Design the trim strip that closes the front edge of a toy cabinet's wall; at two a kit, 40,000 are needed a year. It stands on the base, which is the datum, and covers a wall edge 172.8 mm high. That edge carries pegs 3.1 mm long and 4.34 mm across, 4.46 mm over two lands, every 16 mm. On the left wall the first peg is 14.4 mm up, on the right wall 6.4 mm, and one strip must suit both. A dial turns 4.1 mm in front of the wall's edge and must not touch the strip or a peg. A child presses the strip on and peels it off from one end.

One strip has to fit two peg patterns that are offset by 8 mm. I therefore give it 21 holes at 8 mm pitch, and each wall uses every second one: 11 pegs on one side and 10 on the other.

The thickness is 3.2 mm. That covers the 3.1 mm pegs and leaves 0.9 mm to the dial.

It is moulded in ABS, so the material round a hole can spring over the lands. Both faces are recessed by 0.7 mm, leaving a 1.8 mm web, while 7 mm tubes keep the full thickness round the 4.4 mm holes so that each peg grips over its whole land. The strip is 172.8 mm long and 14.6 mm wide, with 0.5 mm rounds on its long edges for the fingers. It parts in the middle plane and needs no slides.

The part in build123d (millimetres):

```python
"""Long strip, drawn lying along x with its middle at the origin. On the wall it stands upright, and the base is at x = -86.4."""

from functools import cache
from math import radians, tan
from build123d import *

PITCH = 8
EDGE = 6.4  # from the last hole to a block's edge
HOLE = 4.4
TUBE = 7
RIM = 1.5
DRAFT = 1
STRIP_WIDTH, STRIP_THICK, STRIP_RECESS = 14.6, 3.2, 0.7
WALL_ROWS = 21


def half(holes):
    """From a block's middle to its edge."""
    return (holes - 1) * PITCH / 2 + EDGE


def line_of(count):
    return [(k - (count - 1) / 2) * PITCH for k in range(count)]


def grid(columns, rows):
    return [(x, y) for x in line_of(columns) for y in line_of(rows)]


def turned(*profile):
    """A solid of revolution about z, from (radius, z) corners."""
    with BuildPart() as part:
        with BuildSketch(Plane.XZ):
            Polygon(*profile, align=None)
        revolve(axis=Axis.Z)
    return part.part


def tapered(sketch, start, end, draft=DRAFT):
    """The sketch, drawn from the height start to the height end and narrowing by the draft."""
    with BuildPart() as part:
        with BuildSketch(Plane.XY.offset(start)):
            add(sketch)
        extrude(amount=end - start, taper=draft)
    return part.part


def rounded(width, length, radius, x=0, y=0):
    with BuildSketch() as sketch:
        with Locations((x, y)):
            RectangleRounded(width, length, radius)
    return sketch.sketch


@cache
def tube(diameter, thick):
    """The solid round a hole, drafted both ways from the block's middle plane."""
    tip = diameter / 2 - thick / 2 * tan(radians(DRAFT))
    return turned((0, -thick / 2), (tip, -thick / 2), (diameter / 2, 0), (tip, thick / 2), (0, thick / 2))


holes = WALL_ROWS

length = 2 * half(holes)
with BuildPart() as part:
    extrude(rounded(length, STRIP_WIDTH, 1.6), amount=STRIP_THICK / 2, both=True, taper=DRAFT)
    fillet(part.edges().group_by(Axis.Z)[0] + part.edges().group_by(Axis.Z)[-1], 0.5)
    panel = rounded(length - 2 * RIM, STRIP_WIDTH - 2 * RIM, 0.6)
    add([tapered(panel, way * STRIP_THICK / 2, way * (STRIP_THICK / 2 - STRIP_RECESS), 5) for way in (1, -1)], mode=Mode.SUBTRACT)
    with Locations(*grid(holes, 1)):
        add(tube(TUBE, STRIP_THICK))
    # the holes of the next pitch nick both ends
    with Locations(*grid(holes + 2, 1)):
        Cylinder(HOLE / 2, STRIP_THICK, mode=Mode.SUBTRACT)

result = part.part
```
